The rotating cylinder block of an axial piston pump holds nine 22 mm pistons on a 92 mm circle, at 280 bar and 2,000 rpm. All lengths run from its rear face, which slides on a plate with 9 mm wide slots on the same circle and bridges of 39 degrees between suction and delivery; a 2.4 mm wide notch from one slot runs into each bridge and leaves 26 degrees of it plain. The piston ends come as near as 12.4 mm; their balls push sideways with up to 16.2 kN at 104.5. The shaft drives it with 430 N m through a spline of 22 teeth, module 2, 25 degrees, from 82.5 to 122.5. A 795 N spring pack, 62 mm across, lies inside from 6.5 to 70.5, pushes the block rearward and, through three 5 mm pins on a 57.5 mm circle, pushes a ring forward. That ring starts at 98.5 and has a 52.5 mm recess with its floor at 116. Nothing may pass 64 mm radius; 400 a year.

The side load at 104.5 mm decides the front: the spline has to reach past it, or the block tips. So a 52 mm nose runs to 114 mm, inside the ring's recess.

Ductile iron GJS-600 lets steel pistons run without bushes. I turn it from bar, ream the cylinders in one set-up, broach the spline, and harden and lap the port face. The cylinders end at 11 mm and are 0.6 mm wider at their floors, where the reamer runs out. Their thinnest wall, to the spring's bore, is 3.7 mm there: 28 x 11.3 / 3.7 is about 86 MPa.

Each port spans 26 degrees with its round ends, just what the notch leaves of a bridge, so that one side opens as the other shuts. The sealing lands beside it are 2.5 mm wide. Oil then lifts on about 1,660 mm², against 1,710 mm² of piston area pressing down, so it carries nearly all the load but never all. A circlip groove at 4.5 mm holds the spring.

The part in FreeCAD (millimetres):

```python
"""Barrel."""

import math

import FreeCAD as App
import Part
from FreeCAD import Vector

ABOVE = Vector(0, 0, 1)
BELOW = Vector(0, 0, -1)


def polar(r, angle):
    return r * math.cos(math.radians(angle)), r * math.sin(math.radians(angle))


CLIP_SLOT = 2.15
CLIP_DEPTH = 1.5
COUNT = 9
PITCH_R = 46
PISTON_D = 22
BARREL_D = 124
BARREL_L = 82
BARREL_NECK = (66, 94)
BARREL_NOSE = (52, 114)  # its spline reaches past the pistons' balls, so that their side load doesn't tip the barrel
CYLINDER_DEPTH, LAND, LAND_H, SPRING_BORE, BARREL_CLIP_Z = 71, (78, 106), 0.8, (62, 72), 4.5
RUN_OUT, RUN_OUT_L = 0.6, 4  # blind bores are wider at their floors, where the hone or reamer runs out
PUSH_PIN_HOLE = 5.2
PUSH_PINS = [polar(28.75, a) for a in (60, 180, 300)]
KIDNEY_W = 9
PORT_ARC = 15
SPLINE_PLAY = 0.05
BARREL_SPLINE = (22, 2, 25)  # teeth, module, angle; involute, with a flat root
ANGLES = [360 * k / COUNT for k in range(COUNT)]


def drill(part, places, way, d, depth):
    """Cuts holes from the part."""
    return part.cut([Part.makeCylinder(d / 2, depth, Vector(*p), way) for p in places])


def turned(points):
    """A round piece from the (diameter, z) corners of its outside."""
    points = [(0, points[0][1])] + points + [(0, points[-1][1])]
    section = Part.makePolygon([Vector(d / 2, 0, z) for d, z in points + points[:1]])
    return Part.Face(section).revolve(Vector(0, 0, 0), Vector(0, 0, 1), 360)


def arc(a, b, c):
    return Part.Arc(Vector(*a), Vector(*b), Vector(*c)).toShape()


def kidney(start, end, width):
    """A slot along the pistons' circle."""
    inner, outer, middle = PITCH_R - width / 2, PITCH_R + width / 2, (start + end) / 2
    start_tip = Vector(*polar(PITCH_R, start)) + Vector(*polar(width / 2, start - 90))
    end_tip = Vector(*polar(PITCH_R, end)) + Vector(*polar(width / 2, end + 90))
    return Part.Face(Part.Wire([
        arc(polar(outer, start), polar(outer, middle), polar(outer, end)),
        arc(polar(outer, end), end_tip, polar(inner, end)),
        arc(polar(inner, end), polar(inner, middle), polar(inner, start)),
        arc(polar(inner, start), start_tip, polar(outer, start)),
    ]))


def spline_sizes(spline):
    """Root and tip diameter of the room for the shaft's teeth in a hub."""
    teeth, module, _ = spline
    return module * (teeth - 0.95), module * (teeth + 1.3)


def half_tooth(spline, d, play):
    """Half the angle that a tooth covers on the diameter d."""
    teeth, module, angle = spline
    pitch_d = module * teeth

    def involute(d):
        a = math.acos(pitch_d * math.cos(math.radians(angle)) / d)
        return math.tan(a) - a

    return math.degrees((math.pi * module / 2 + play) / pitch_d + involute(pitch_d) - involute(d))


def spline_flanks(spline):
    """Three points on each flank, all round."""
    teeth = spline[0]
    root, tip = spline_sizes(spline)
    rise = [(d / 2, half_tooth(spline, d, SPLINE_PLAY)) for d in (root, (root + tip) / 2, tip)]
    return [[polar(r, 360 * (k + 0.5) / teeth - side * half) for r, half in rise[::side]] for k in range(teeth) for side in (1, -1)]


def spline_face(spline):
    flanks = spline_flanks(spline)
    edges = []
    for flank, following in zip(flanks, flanks[1:] + flanks[:1]):
        a, b = Vector(*flank[-1]), Vector(*following[0])
        middle = (a + b).normalize() * a.Length
        edges.append(arc(*flank))
        edges.append(arc(a, middle, b))
    return Part.Face(Part.Wire(edges))


BARREL_FRONT = [BARREL_NOSE, (BARREL_NOSE[0], BARREL_NECK[1]), BARREL_NECK, (BARREL_NECK[0], BARREL_L), (BARREL_D - 2, BARREL_L), (BARREL_D, BARREL_L - 1)]
BARREL_BACK = [(BARREL_D, LAND_H + 1), (BARREL_D - 2, LAND_H), (LAND[1], LAND_H), (LAND[1], 0)]
CYLINDERS = [(*polar(PITCH_R, a), BARREL_L) for a in ANGLES]
PUSH_PIN_HOLES = [(*p, BARREL_NECK[1]) for p in PUSH_PINS]

barrel = turned(BARREL_FRONT + BARREL_BACK)
barrel = drill(barrel, [(0, 0, 0)], ABOVE, LAND[0], LAND_H)
barrel = drill(barrel, [(0, 0, 0)], ABOVE, *SPRING_BORE)
barrel = drill(barrel, [(0, 0, BARREL_CLIP_Z)], ABOVE, SPRING_BORE[0] + 2 * CLIP_DEPTH, CLIP_SLOT)
barrel = barrel.cut(spline_face(BARREL_SPLINE).extrude(Vector(0, 0, BARREL_NOSE[1])))
barrel = drill(barrel, CYLINDERS, BELOW, PISTON_D, CYLINDER_DEPTH)
barrel = drill(barrel, [(x, y, z - CYLINDER_DEPTH) for x, y, z in CYLINDERS], ABOVE, PISTON_D + RUN_OUT, RUN_OUT_L)
barrel = drill(barrel, PUSH_PIN_HOLES, BELOW, PUSH_PIN_HOLE, BARREL_NECK[1] - SPRING_BORE[1] + 3)
barrel = barrel.cut([
    kidney(a - PORT_ARC / 2, a + PORT_ARC / 2, KIDNEY_W).extrude(Vector(0, 0, BARREL_L - CYLINDER_DEPTH))
    for a in ANGLES
])

result = barrel
Part.show(result)
```
